Two bridges of a gantry robot roll along a rail on top of this beam. Positions are from the middle of its length and from its axis.

- It rests on two column seats, each 200 mm long, centred 2,275 mm left and right. With a 5 mm closing plate on each end, it finishes flush with the seats' outer edges.
- A rail pad 60 mm wide and 4,360 mm long is welded along the top.
- On the front face, 38 mm below the axis, a switch rail is held by nine M5 screws at 495 mm pitch.
- Underneath, cable straps sit 500, 1,150 and 1,800 mm to the right, each with two M4 screws 43 mm apart across the beam.
- Worst load: 2.0 kN from each bridge, 770 mm apart about the middle. That load may add up to 6 mm of sag.

Twelve are needed a year, for indoor use.

Sag over a 4,550 mm span decides the section. A closed square tube also resists twisting from pieces hung on its sides, and S235 welds readily to pad and seats.

I take 140 × 140 × 5 mm. Two loads of 2.0 kN, each 1,890 mm from a support, bend it about 4.5 mm, without counting the pad. A 120 mm tube of the same wall would bend 7.4 mm and fail. Stress is 2,000 × 1,890 / 113,000 = 33 N/mm², so stiffness governs, not strength.

The tube is sawn to 4,740 mm. Two 5 mm end plates bring it to 4,750, flush with the seats.

Switch rail and straps are light, so their screws tap straight into the wall: 5 mm holds six turns of M5 or seven of M4. The middle M5 hole is drilled before the end plates go on, and stays open until all welding is done: in a sealed tube the heated air would blow out through the last weld. The other fourteen holes are drilled after welding, in a jig set from that one, so that weld shrinkage does not shift them.

The part in CadQuery (millimetres):

```python
"""Rear beam. z runs to the right from the left end of the tube, x points to the front and y down."""

import cadquery as cq


def both(size, middle=0):
    return (middle - size, middle + size)


def row(count, pitch):
    return [(k - (count - 1) / 2) * pitch for k in range(count)]


BEAM_TOP = 2300
BEAM_W, BEAM_H, BEAM_WALL, BEAM_R, BEAM_LENGTH = 140, 140, 5, 10, 4740
BEAM_Z = BEAM_TOP - BEAM_H / 2
STRAP_FOOT = 10
CONDUIT_STRAP_WIDTH = 23
CONDUIT_SCREWS = both(CONDUIT_STRAP_WIDTH / 2 + STRAP_FOOT)
REAR_STRAPS = (500, 1150, 1800)
SWITCH_RAIL_Z = 2192
SWITCH_RAIL_SCREWS = row(9, 495)

bore = (
    cq.Workplane("XY")
    .rect(BEAM_W - 2 * BEAM_WALL, BEAM_H - 2 * BEAM_WALL)
    .extrude(BEAM_LENGTH)
    .edges("|Z")
    .fillet(BEAM_R - BEAM_WALL)
)
tube = (
    cq.Workplane("XY")
    .rect(BEAM_W, BEAM_H)
    .extrude(BEAM_LENGTH)
    .edges("|Z")
    .fillet(BEAM_R)
    .cut(bore)
)

switch_rail_holes = (
    cq.Workplane("YZ", origin=(BEAM_W / 2, 0, 0))
    .pushPoints([(BEAM_Z - SWITCH_RAIL_Z, BEAM_LENGTH / 2 + s) for s in SWITCH_RAIL_SCREWS])
    .circle(5 / 2)
    .extrude(-BEAM_WALL)
)
conduit_holes = (
    cq.Workplane("XZ", origin=(0, BEAM_H / 2, 0))
    .pushPoints([(x, BEAM_LENGTH / 2 + s) for s in REAR_STRAPS for x in CONDUIT_SCREWS])
    .circle(4 / 2)
    .extrude(BEAM_WALL)
)

result = tube.cut(switch_rail_holes).cut(conduit_holes)
```
